Wanted: the side wall of a greased chain case on a mower's leg, which also has to stiffen the 5 mm back plate it is welded to. Taking the axle as datum, a chain runs round it at 87 mm radius and round a shaft 272 mm above at 30 mm radius; the axle can be set up to 4 mm lower to tension the chain, four M8 bolt heads stand at (±30, 244) and (±30, 300), and the farthest bolt head rises 33.3 mm from the back plate, under a flat lid. The tyre passes in 1.1 kN sideways at the ground, 203 mm below the axle, and 1.3 kN upright, 101 mm to the side of the back plate.

One strip of flat bar, bent right round the chain, makes the whole wall with a single seam. The bar is 3 x 35 mm: 35 leaves 1.7 mm between the farthest bolt head and the lid.

That depth also carries the leg. Just under the four M8 bolts the load is about 610 Nm. The back plate with this band on both edges has a section modulus of about 2,660 mm³, so the stress is 230 MPa; S235 would be at its limit, hence S355.

Round the axle the inside radius is 92 mm. It clears the chain by 5 mm, and still by 1 mm with the axle at its lowest setting. The flanks are long curves of 935 mm radius that draw the case in towards the top, where two corners with 13 mm inside radius pass round the bolt heads. The ends meet in the middle of the flat top with a 0.5 mm gap for the weld.

The part in OpenSCAD (millimetres):

```openscad
// Leg band. The origin is at the seam on top of the case, halfway across the bar; y points down, and the axle is at (-0.25, 314.6).

$fn = 720;

CASE_R = 95;
BAND_T = 3;
BAND_W = 35;
CASE_FLANK = 935;
CASE_LEAN = 18;
CASE_CORNER = 14.5;
CASE_LAND = 8;
BAND_R = CASE_R - BAND_T / 2;
BAND_SIDE = [CASE_LAND, [CASE_LEAN, CASE_FLANK], CASE_LAND, [90 - CASE_LEAN, CASE_CORNER]];
side_line = bent(BAND_SIDE);
BAND_INSET = side_line[len(side_line) - 1][0][1];
BAND_TOP = BAND_R - BAND_INSET - 0.25;
BAND_PATH = [
    BAND_TOP,
    each reversed(BAND_SIDE),
    [180, BAND_R],
    each BAND_SIDE,
    BAND_TOP
];

function polar(r, angle) = [r * cos(angle), r * sin(angle)];

function reversed(list) = [for (i = [len(list) - 1 : -1 : 0]) list[i]];

// The centre line of a bar that leaves the origin along x: a number is a straight, [angle, radius] a bend to the left.
// Each point comes with its heading.
function bent(steps, i = 0, at = [0, 0], heading = 0) =
    i == len(steps) ? [[at, heading]] :
    is_list(steps[i]) ?
        let (
            angle = steps[i][0],
            radius = steps[i][1],
            centre = at + polar(radius, heading + 90),
            n = ceil(angle * $fn / 360)
        )
        concat(
            [for (k = [0 : n - 1])
                let (turned = heading + angle * k / n)
                [centre + polar(radius, turned - 90), turned]],
            bent(steps, i + 1, centre + polar(radius, heading + angle - 90), heading + angle)
        ) :
        concat(
            [[at, heading]],
            bent(steps, i + 1, at + polar(steps[i], heading), heading)
        );

module bar(path, thick, wide) {
    line = bent(path);
    outer = [for (p = line) p[0] + polar(thick / 2, p[1] - 90)];
    inner = [for (p = line) p[0] + polar(thick / 2, p[1] + 90)];
    linear_extrude(height = wide, center = true)
        polygon(concat(outer, reversed(inner)));
}

bar(BAND_PATH, BAND_T, BAND_W);
```
